- Job: one of two identical guards that together enclose the foot of a lifting column, where shoes, bed wheels and cleaning gear strike it.
- Datum: column axis at the top of the base; z up.
- Column: 166 mm long with flat ends at x ±83. Its sides are crowned, 63 mm from the axis at the middle and 59 mm at the corners. Corner radius 6 mm.
- Threads in the flat ends: M4 at y ±21, at z 27, 175 and 323. Each guard uses those on its own side.
- The column's first moving stage starts at z 674.
- The guard must come off without lifting the column.
- No working load, only knocks. Wiped daily with disinfectant.
- 240 a year.

The guard must go on sideways round a standing column, so each half is a U that closes against its twin. I cut it from 3 mm S235 and make two folds; steel this thick takes knocks that would crack a thin plastic cover.

The side walls stand 167 mm apart inside, 1 mm more than the column's length, which puts their outer faces 173 mm apart. An inside of just 166 mm would leave no play: some 0.08 mm of powder on each inner face would make it about 0.16 mm too tight to slide on, before any error in the folds. At 167 mm, 0.84 mm is left for the folds, and the screws draw the walls against the column. The web stands 67 mm from the axis and clears the crown by 1 mm. Each half stops 0.25 mm short of the middle, so the two never fight over the seam. Height is 368 mm, past the top screws and well below the moving stage.

Six 4.5 mm holes, three in each side wall, take M4 screws. The 3 mm inside bend clears the column's rounded corners. The edges are broken by hand and the part is powder-coated.

The model, in build123d:

```python
"""Sleeve half."""

from build123d import *

X = Vector(1, 0, 0)
Z = Vector(0, 0, 1)
ADD = Mode.ADD
CUT = Mode.SUBTRACT
CLEAR = {3: 3.4, 4: 4.5, 5: 5.5, 6: 6.6, 8: 9, 10: 11}
SPINE_TOP = 122
SLEEVE_HALF, SLEEVE_TOP, SLEEVE_T = (86.5, 67), 490, 3  # 0.5 of play at each end of the column, for powder and folds
SLEEVE_SCREW_Y, SLEEVE_SCREW_Z = 21, (149, 297, 445)


def at(point, way=Z, x=None):
    """A place whose z points along way."""
    return Location(Plane(point, x_dir=x, z_dir=way))


def figure(*corners):
    """A polygon; a corner's third number rounds it, or chamfers it if negative."""
    with BuildSketch() as sketch:
        Polygon(*[c[:2] for c in corners], align=None)
        for x, y, size in (c for c in corners if len(c) > 2 and c[2]):
            corner = sketch.vertices().sort_by_distance((x, y, 0))[0]
            fillet(corner, size) if size > 0 else chamfer(corner, -size)
    return sketch.sketch


def upward(sketch, z0, z1, mode=ADD):
    """Extrudes an x-y sketch."""
    extrude(Plane.XY.offset(z0) * sketch, abs(z1 - z0), dir=Z * (z1 - z0), mode=mode)


def drill(points, way, d, depth, mode=CUT):
    with Locations(*[at(p, way) for p in points]):
        Cylinder(d / 2, depth, align=(Align.CENTER, Align.CENTER, Align.MIN), mode=mode)


def channel(half, top, bottom, t, r=None):
    """The section of a folded U whose web lies at top."""
    r, inside = r or t, top + (t if bottom > top else -t)
    return figure((-half, bottom), (-half, top, r + t), (half, top, r + t), (half, bottom), (half - t, bottom), (half - t, inside, r), (t - half, inside, r), (t - half, bottom))


with BuildPart() as part:
    upward(channel(SLEEVE_HALF[0], -SLEEVE_HALF[1], -0.25, SLEEVE_T), 0, SLEEVE_TOP - SPINE_TOP)
    drill([(-SLEEVE_HALF[0], -SLEEVE_SCREW_Y, z - SPINE_TOP) for z in SLEEVE_SCREW_Z], X, CLEAR[4], 2 * SLEEVE_HALF[0])

result = part.part
```
